- Job: closes the top of a drone's slide-in battery for good, and makes sure the pack can't enter its tunnel upside down.
- Datum: drone centreline, y forward, z up from the floor, mm.
- Lower half of the case, ABS, with square lower corners: rim at z 17.4, 31.8 wide outside, 1.1 wall, with a ridge 0.3 high; front face y 24.8. It includes the whole tail wall, whose inner face passes y −46.9 at the middle on an arc of radius 97.5 at its top, z 24.75, and leans 3°, to y −46.5 at the rim. Four tabs inside the rim, near its corners, stand up to z 18.8 with their outer faces at x ±14.7, and set the lid.
- Tunnel: top z 24.9, half-width at the top 16.2, narrowing to 15.9 between y 10 and 18; its sides spread 1° downward. Its two upper corners are cut at 45° by 1.65.
- Cells: top z 22.5, y −43.6 to 13.4. They swell with age. Two foam pads, 1.6 thick, lie on them. A sealed edge, 25 wide and 0.6 thick, sticks out forward at z 18.5.
- Circuit board on edge: x ±14, y 17.6 to 18.6, top z 23.45; plugging in pushes it rearwards.
- Contacts: a block 12 × 5, centred on z 17.4, which passes through the front wall and needs clearance there.
- 60,000 a year.

The case closes for good, so it is welded ultrasonically. That needs the same plastic on both sides of the joint and a flat rim for the ridge to melt into. The lid is therefore a plain ABS shell of 1.1 mm, parted at z 17.4 and left open at the back, where the other half brings the tail wall.

Its upper edges are chamfered to match the tunnel, 0.45 mm lower. The pack's lower corners stay square, so upside down they meet the tunnel's cut corners and the pack won't enter. The lid's sides draw in 1° upward, as the tunnel's do. Level with the rim, the tunnel's narrow stretch has a half-width of 15.9 + 7.5 × tan 1° = 16.03, which leaves the lid 0.13 mm on each side.

The top is at z 24.75, so its inside is at 23.65. That leaves 1.15 mm over the cells: the pads are squeezed to that at the two ends, and the middle is free to swell.

Inside, two flared grooves guide the board's edges as the lid comes down. A bulkhead at y 13.7 stops the cells and ends above their sealed edge. A rib from it to the board's back takes the push of plugging in. The front wall is notched for the upper half of the contacts.

CAD program (CadQuery, mm):

```python
"""Battery lid."""

import math
import cadquery as cq

WALL = 1.1
RIB = 1.0
DRAFT = 1.0
SEAM_REAR = 17.4
TAIL_Y = -49.4
TAIL_R = 100
TUNNEL_HALF = 16.2
TUNNEL_TOP = 24.9
KEY, KEY_PLAY = 1.65, 0.45  # chamfers on the tunnel's upper corners, which refuse a battery upside down
PACK_HALF, PACK_Z, PACK_NOSE = 15.9, (3.35, 24.75), 24.8
LID_END = -46.9
CELL, CELL_REAR, CELL_Z = (28, 57, 8), -43.6, 6.5  # the pouch, without its sealed terrace
TERRACE = (25, 3, 0.6)
BULKHEAD_Y = CELL_REAR + CELL[1] + 0.3
PACK_BOARD, PACK_BOARD_AT, GUIDE_X = (28, 19, 1), (0, 17.6, 13.95), 12.8  # the board stands in grooves of tray and lid
CONTACT = (12, 5)
FAR = 150


def slope(degrees):
    return math.tan(math.radians(degrees))


def rib(x0, x1, y0, y1, tip, root):
    """A rib that has the given sizes at its tip and widens toward its root."""
    growth = 2 * (root - tip) * slope(0.6)
    return (
        cq.Workplane("XY", origin=((x0 + x1) / 2, (y0 + y1) / 2, tip))
        .rect(x1 - x0, y1 - y0)
        .workplane(offset=root - tip)
        .rect(x1 - x0 + growth, y1 - y0 + growth)
        .loft(ruled=True)
    )


def gable(play):
    """All under the two chamfers that key the battery, that much lower."""
    ridge = TUNNEL_HALF + TUNNEL_TOP - KEY - play
    return cq.Workplane("XZ").polyline([(-ridge, 0), (ridge, 0), (0, ridge)]).close().extrude(FAR, both=True)


def pack_form(wall):
    """The battery case above the seam, or the room that far inside it."""
    rear = -60
    return (
        cq.Workplane("XY", origin=(0, (rear + PACK_NOSE) / 2, SEAM_REAR))
        .sketch()
        .rect(2 * (PACK_HALF - wall), PACK_NOSE - rear - 2 * wall)
        .vertices()
        .fillet(1.5 - wall)
        .finalize()
        .extrude(PACK_Z[1] - wall - SEAM_REAR, taper=DRAFT)
    )


def before_tail(play=0.0):
    """All ahead of the tail wall, which belongs to the tray up to its full height."""
    centre, top = TAIL_Y + TAIL_R, PACK_Z[1] + 1
    radius = centre - LID_END - play + slope(3)
    cone = cq.Solid.makeCone(radius, radius - top * slope(3), top, cq.Vector(0, centre, top), cq.Vector(0, 0, -1))
    return cq.Workplane(obj=cone)


def contact_window():
    return cq.Workplane("XY", origin=(0, PACK_NOSE - 1, SEAM_REAR)).box(CONTACT[0] + 0.2, 4, CONTACT[1] + 0.1)


def cell_middle(k):
    """Height of the terrace and the tabs of the lower (0) or upper (1) cell."""
    return CELL_Z + (k + 0.5) * CELL[2]


def board_seat(tip, root):
    """A bulkhead that stops the cells, a buttress from it to the board's back, and a flared groove for each edge of the board"""
    side = PACK_HALF - WALL / 2 - 0.2
    y0, y1 = PACK_BOARD_AT[1] - 0.2, PACK_BOARD_AT[1] + PACK_BOARD[2] + 0.2
    flare = 0.6 * slope(30)
    groove = (
        cq.Workplane("YZ")
        .polyline([
            (y0 - flare, SEAM_REAR - 0.1),
            (y1 + flare, SEAM_REAR - 0.1),
            (y1, SEAM_REAR + 0.5),
            (y0, SEAM_REAR + 0.5),
        ])
        .close()
        .extrude(PACK_HALF)
    )
    guides = (
        rib(GUIDE_X, side, y0 - RIB, y0, SEAM_REAR, root)
        .union(rib(GUIDE_X, side, y1, y1 + RIB, SEAM_REAR, root))
        .cut(groove)
    )
    return (
        rib(-side, side, BULKHEAD_Y, BULKHEAD_Y + RIB, tip, root)
        .union(rib(-RIB / 2, RIB / 2, BULKHEAD_Y + 0.5, y0 + 0.1, tip, root))
        .union(guides)
        .union(guides.mirror("YZ"))
        .intersect(gable(KEY_PLAY + WALL / 2))
    )


room = pack_form(WALL).intersect(gable(KEY_PLAY + 1.4 * WALL))

result = (
    pack_form(0)
    .intersect(gable(KEY_PLAY))
    .cut(room)
    .intersect(before_tail(0.03))
    .union(board_seat(cell_middle(1) + TERRACE[2], PACK_Z[1] - WALL + 0.3))
    .cut(contact_window())
)
```
